Each of a drone's four motors sits at the end of an arm and lifts it with 45 N at full throttle. From the motor's axis, with x outward and in mm, the motor stands on four M3 screws on a 19 mm circle at 45 degrees to x, and a turning screw head, 5.7 mm across, reaches 0.15 mm below its seat. Two plates clamp the root inward of about x = -172, with M3 bolts at (-177.5, 3.2) and (-180.9, -7.2) and a 3 mm pin at (-196.2, -1.1) that stays with the arm when it is changed. The opposite arm's tail meets this one along the line from (-193.0, 12.5) to (-204.2, -4.1). Motor leads run along the top in covers that hold them 0.7 mm above it. Left and right positions are mirror images; crashes are common, and 20,000 arms are used a year.

Bending under lift sizes the arm, and crashes choose the alloy: 7075 yields at nearly twice the stress of 6061. It is routed from 7 mm plate and anodised. With no countersink or step it works either way up, so one part serves left and right.

The beam is 12 mm wide. Four slots under the leads take out about 10 g, and they narrow from 7 to 5 mm toward the root. At the innermost, 45 N x 123 mm acts on two webs of 3.5 by 7 mm, which gives 97 MPa, a fifth of yield. At the clamp the full section sees 79 MPa.

A 7.5 mm hole clears the turning screw head by 0.9 mm all round. The pin's hole is 2.98 mm, a press fit, and the bolt holes are 3.2 mm. The root widens round its bolts and ends in a flat that butts on the opposite arm. The tip runs on past the motor, with a small window in it.

The model, in build123d:

```python
"""Arm. Origin on the motor's axis, +x outward. Left and right arms are the same plate, turned over."""

import math
from build123d import *

MOTOR_X, MOTOR_Y = 167, 134.6
ARM_ANGLE = 34
ARM_T = 7
M3_CLEAR = 3.2
ROOT_POST = (18, 38)
ROOT_BOLT = (21, 27.5)
DOWEL_AT = (5, 24)
DOWEL_D = 3
DOWEL_FIT = 0.02
ARM_W, ARM_CORNER = 12, 2.3
MOTOR_PCD, MOTOR_RELIEF = 19, 7.5  # motor seat: four M3 on a 19 mm circle
ARM_SEAT = [(-20, 6), (-13, 7.6), (-9.5, 12), (-4.5, 12), (0, 9.8), (4.5, 12), (9.3, 11.4), (11.6, 7.6), (18, 6.6, 8), (25.5, 2.4, 3.2)]
ARM_ROOT = [(16, 42.6), (0.02, 37), (0.02, 17), (8, 17), (15, 22.5), (24.5, 22.5)]  # the left and the right tail butt on the centre line
ARM_SLOT_AT, ARM_SLOT_PITCH, ARM_SLOT_L, ARM_SLOT_W = -36, 26, 23, (7, 7, 6, 5)  # lightening slots under the leads, narrower as the moment grows
ARM_WINDOW = [(12, 4.2), (21.5, 2)]


def turned(x, y, angle):
    c, s = math.cos(math.radians(angle)), math.sin(math.radians(angle))
    return x * c - y * s, x * s + y * c


def on_arm(x, y):
    """A place on the frame, in the rear left arm's own coordinates."""
    return turned(x - MOTOR_X, y - MOTOR_Y, -ARM_ANGLE)


MOTOR_HOLES = [turned(MOTOR_PCD / 2, 0, 45 + 90 * k) for k in range(4)]


def rounded(points, radius):
    """A polygon with all its corners rounded; a point's third number is a radius of its own."""
    area = sum(a[0] * b[1] - a[1] * b[0] for a, b in zip(points, points[1:] + points[:1]))
    points = points if area > 0 else points[::-1]
    with BuildSketch() as sketch:
        with BuildLine():
            FilletPolyline(*[p[:2] for p in points], radius=[(*p, radius)[2] for p in points], close=True)
        make_face()
    return sketch.sketch


root = [on_arm(*p) for p in ARM_ROOT]
aft = on_arm(MOTOR_X + (ARM_ROOT[0][1] - MOTOR_Y - ARM_W / 2 / math.cos(math.radians(ARM_ANGLE))) / math.tan(math.radians(ARM_ANGLE)), ARM_ROOT[0][1])
fore = (root[-1][0] + ARM_T, -ARM_W / 2)
edge = [aft, *root, fore, *[(x, -y, *radius) for x, y, *radius in ARM_SEAT], *reversed(ARM_SEAT)]
with BuildPart() as arm:
    extrude(rounded(edge, ARM_CORNER), ARM_T)
    extrude(rounded(ARM_WINDOW + [(x, -y) for x, y in reversed(ARM_WINDOW)], 2.1), ARM_T, mode=Mode.SUBTRACT)
    with BuildSketch():
        for k, width in enumerate(ARM_SLOT_W):
            with Locations((ARM_SLOT_AT - k * ARM_SLOT_PITCH, 0)):
                SlotOverall(ARM_SLOT_L, width)
    extrude(amount=ARM_T, mode=Mode.SUBTRACT)
    with Locations(*MOTOR_HOLES, on_arm(*ROOT_POST), on_arm(*ROOT_BOLT)):
        Hole(M3_CLEAR / 2)
    with Locations(on_arm(*DOWEL_AT)):
        Hole((DOWEL_D - DOWEL_FIT) / 2)
    Hole(MOTOR_RELIEF / 2)

result = arm.part
```
